For Köhler illumination the condenser under a microscope's stage moves up and down by a knob on the left. This is its drive shaft. Distances are from the middle of the aluminium bracket that it crosses.
- Bracket: 12 mm reamed bore, side faces at ±22 mm. A dovetail groove cuts through the bore within ±12.9 mm.
- Rack in the groove: module 0.5, pitch line 5 mm from the shaft's axis.
- Travel 26 mm in less than one turn. Carrier and condenser weigh up to 5 N and must stay where they are left.
- Knob: plastic, 5.94 mm bore, 11.2 mm deep, back face 37 mm to the left.
- On the right: a spring washer, 8.2 x 14 mm, 25 N, 0.6 mm high, and a 0.9 mm E clip for a 7 mm groove.
- The shaft goes in from the left. Wiped with 70% ethanol.
- 3,000 a year.

Teeth and shaft are one piece of stainless 303, turned and then hobbed, so nothing can slip and ethanol does no harm.

Twenty teeth of module 0.5 give the 5 mm pitch radius; 26 mm of travel takes 26 / 31.4 = 0.83 turn. The tips measure 11 mm, so the teeth pass through the 12 mm bore at assembly. Beside them the shaft is 8.5 mm, under the 8.75 mm tooth roots, which lets the hob run out.

The two journals, 11.96 mm across, start 14 mm from the middle, where the bore is whole again outside the groove.

A 15 mm shoulder bears on the bracket's left face, and the spring washer pulls it there from the right. The friction is 25 x 0.15 x (6.75 + 5.5) = 46 N mm, against 5 x 5 = 25 N mm from the weight, so the condenser stays put. The shoulder runs on to the knob at 37 mm, where a knurled 6 mm end, 11 mm long, is pressed into it.

CAD program (CadQuery, mm):

```python
"""Condenser pinion."""

from math import acos, cos, degrees, pi, radians, sin, tan
import cadquery as cq

PLAY = 0.04  # running fits, off the shaft
MODULE = 0.5
PINION_TEETH = 20
RACK_PINION = (MODULE, PINION_TEETH, -5, 5)
BRACKET_HALF = 22


def polar(r, angle):
    return r * cos(radians(angle)), r * sin(radians(angle))


def gear(module, teeth, z0, z1):
    """Involute teeth, 20 degrees; one tooth points at +x."""
    angle, pitch_r = radians(20), module * teeth / 2
    base, root, tip = pitch_r * cos(angle), pitch_r - 1.25 * module, pitch_r + module
    middle = (base + tip) / 2

    def flank(r, k, side):
        roll = acos(min(1, base / r))
        half = (pi / 2 - 0.1) / teeth + tan(angle) - angle - tan(roll) + roll
        return polar(r, 360 * k / teeth + side * degrees(half))

    profile = cq.Workplane("XY", origin=(0, 0, z0)).moveTo(*flank(root, 0, -1))
    for k in range(teeth):
        if k:
            profile = profile.lineTo(*flank(root, k, -1))
        profile = (
            profile.lineTo(*flank(base, k, -1))
            .threePointArc(flank(middle, k, -1), flank(tip, k, -1))
            .lineTo(*flank(tip, k, 1))
            .threePointArc(flank(middle, k, 1), flank(base, k, 1))
            .lineTo(*flank(root, k, 1))
        )
    return profile.close().extrude(z1 - z0)


shaft = (
    cq.Workplane("XZ")
    .moveTo(0, -26)
    .hLineTo(8 / 2).vLineTo(-BRACKET_HALF - 1.5)
    .hLineTo(7 / 2).vLineTo(-BRACKET_HALF - 0.55)
    .hLineTo(8 / 2).vLineTo(-21.5)
    .hLineTo((12 - PLAY) / 2).vLineTo(-14)
    .hLineTo(8.5 / 2).vLineTo(14)
    .hLineTo((12 - PLAY) / 2).vLineTo(BRACKET_HALF)
    .hLineTo(15 / 2).vLineTo(37)
    .hLineTo(6 / 2).vLineTo(48)
    .hLineTo(0)
    .close()
    .revolve(360, (0, 0), (0, 1))
)

result = shaft.union(gear(*RACK_PINION))
```
